A table tennis top is a 19 mm MDF board, 1525 mm wide and 1370 mm long. It needs a stiffener under each 1370 mm edge. Distances run from the net edge.

- The frame supports the board at 553 mm. A load of 800 N at 110 mm bends the overhang with about 355 N·m, shared by the board and its two stiffeners.
- Keep the first 45 mm free for a net clamp.
- At 1350 mm the stiffener butts against a moulded corner block, 20 mm wide and 30 mm deep, and should be flush with it. The block's tongue, 17.1 x 27.1 mm and 18 mm long, pushes into the stiffener.
- Nothing may show on the playing face.
- Indoor use; 40,000 a year.

The corner block calls for a hollow 30 x 20 mm section, so I saw it from stock S235 tube with a 1.2 mm wall and stand the 30 mm side upright. One rail is then about as stiff as the whole board (2.8 against 2.6 kN·m²). It takes a third of the moment, about 120 N·m, at 136 MPa.

It is 1,302 mm long and starts 48 mm from the net edge. Five screws hold it, 295.5 mm apart. Each has a 4.5 mm hole in the upper wall and a 9 mm hole in the lower wall that lets the head through. A 16 mm screw then bites 14.8 mm into the board and stays clear of the playing face.

The holes sit 3 mm off the centreline. With that side turned inward, the screws are 13 mm from the board's edge instead of 10, which makes splitting less likely. The end holes are 60 mm in, well past the block's tongue.

The model, in CadQuery:

```python
"""Side rail, lying along z from one end; x points up and y inward from the board's edge."""

import cadquery as cq

WIDTH = 1525
HALF_LENGTH = 1370
RAIL = RAIL_H, RAIL_W, RAIL_WALL = 30, 20, 1.2
RAIL_START = 48  # the apron stops short of the net clamp
SIDE_RAIL, END_RAIL = HALF_LENGTH - RAIL_W - RAIL_START, WIDTH - 2 * RAIL_W
NET_RAIL = 900  # another rail, under the net edge
RAIL_SCREWS, RAIL_MARGIN, RAIL_INSET, ACCESS = {SIDE_RAIL: 5, END_RAIL: 5, NET_RAIL: 3}, 60, 3, 9
SCREW_HOLE = 4.5


def tube(section, length):
    """Steel tube along z."""
    width, depth, wall = section
    outer = cq.Workplane("XY").rect(width, depth).extrude(length).edges("|Z").fillet(2 * wall)
    inner = (
        cq.Workplane("XY")
        .rect(width - 2 * wall, depth - 2 * wall)
        .extrude(length)
        .edges("|Z")
        .fillet(wall)
    )
    return outer.cut(inner)


def rail_holes(length):
    count = RAIL_SCREWS[length]
    return [RAIL_MARGIN + i * (length - 2 * RAIL_MARGIN) / (count - 1) for i in range(count)]


length = SIDE_RAIL

screws = cq.Workplane("YZ").pushPoints([(RAIL_INSET, z) for z in rail_holes(length)])

rail = (
    tube(RAIL, length)
    .cut(screws.circle(SCREW_HOLE / 2).extrude(RAIL_H, both=True))
    .cut(screws.circle(ACCESS / 2).extrude(-RAIL_H))  # lets the screw's head through
)

result = rail
```
